Pumps, flowmeters, a height radar and a control unit hang under a drone's spray tank, about 1.6 kg in all. One part carries them. In plan, the origin is the middle of the aircraft, y aft.

Above it:
- four M5 threads in the tank at (±16, −92) and (±30, 44), whose flanges end 7 mm below the tank;
- the tank's outlet at (0, 70), 30 mm across where it passes;
- a level switch at (0, 12), likewise 30 mm across.

Below it, with M4 screws from underneath:
- pumps at (±60, −45), screws at ±40 in x and ±26 in y;
- flowmeters at (±60, 88), screws at ±18 in x;
- radar at (0, −205), screws at ±38 in x and ±20 in y;
- the control unit, 80 × 30 mm, glued on at (0, −145).

The tank's screws must stay within a key's reach with the pumps fitted. It is washed by spray and leaks. 500 a year.

Everything hangs at one level, so a flat plate does the job without bends. It is 4.76 mm 6061-T6, laser-cut and anodised. That thickness gives an M4 thread nearly seven turns, so all 16 equipment screws go straight into the plate, with no nuts above it where the tank leaves only 7 mm.

The outline follows the equipment: 96 mm wide at the radar, 216 mm at the pumps and 172 mm at the flowmeters. The four M5 holes lie clear of the pumps' bodies, so a key reaches them from below.

A 40 mm hole leaves 5 mm round the outlet. A slot of 156 × 38 mm clears the level switch. Further windows lie over the pumps and the radar, between the pumps, and behind the control unit; the screw holes keep solid plate round them.

The M4 holes are drilled and tapped after the laser.

CAD program (FreeCAD, mm):

```python
"""Pump bracket."""

import FreeCAD as App
import Part
from FreeCAD import Vector

CLEAR = {3: 3.4, 4: 4.5, 5: 5.5, 6: 6.6, 8: 8.4}  # clearance holes
BRACKET_T = 4.76
BRACKET_SCREWS = [(s * x, y) for s in (-1, 1) for x, y in ((16, -92), (30, 44))]  # a key reaches them past the pumps
OUTLET_AT, LEVEL_AT = (0, 70), (0, 12)
PUMP_AT, PUMP_SCREWS = [(-60, -45), (60, -45)], [(x, y) for x in (-40, 40) for y in (-26, 26)]
METER_AT, METER_SCREWS = [(-60, 88), (60, 88)], [(-18, 0), (18, 0)]
RADAR_AT, RADAR_SCREWS, SPRAY_HUB_AT = (0, -205), [(x, y) for x in (-38, 38) for y in (-20, 20)], (0, -145)


def round_corners(solid, r):
    """Round the upright edges of a plate."""
    return solid.makeFillet(r, [e for e in solid.Edges if e.BoundBox.ZLength > 1])


def both_sides(half):
    """The right half of an outline, and its mirror image."""
    return [p for p in half if p[0]] + [(-x, y) for x, y in reversed(half) if x]


def bracket_taps():
    return [(x + dx, y + dy) for places, screws in ((PUMP_AT, PUMP_SCREWS), (METER_AT, METER_SCREWS), ([RADAR_AT], RADAR_SCREWS)) for x, y in places for dx, dy in screws]


def hole(at, r):
    """A cutter for a round hole through the plate."""
    return Part.makeCylinder(r, BRACKET_T + 2, Vector(at[0], at[1], -1))


def window(at, width, height, r):
    """A cutter for a rounded window through the plate, centred on a point."""
    box = Part.makeBox(width, height, BRACKET_T + 2, Vector(at[0] - width / 2, at[1] - height / 2, -1))
    return round_corners(box, r)


outline = [Vector(x, y, 0) for x, y in both_sides([(48, -236), (48, -150), (108, -84), (108, -6), (86, 40), (86, 102)])]
plate = Part.Face(Part.makePolygon(outline + [outline[0]])).extrude(Vector(0, 0, BRACKET_T))
plate = round_corners(plate, 8)

cutters = [hole(at, CLEAR[5] / 2) for at in BRACKET_SCREWS]
cutters += [hole(at, 2) for at in bracket_taps()]
cutters.append(hole(OUTLET_AT, 20))
cutters.append(window((0, PUMP_AT[0][1] - 8), 22, 52, 10))
cutters.append(window((0, SPRAY_HUB_AT[1] + 29), 100, 22, 10))
cutters += [window(at, 60, 52, 10) for at in PUMP_AT]
cutters.append(window(RADAR_AT, 56, 40, 10))
cutters.append(window(LEVEL_AT, 156, 38, 12))

result = plate.cut(cutters)
Part.show(result)
```
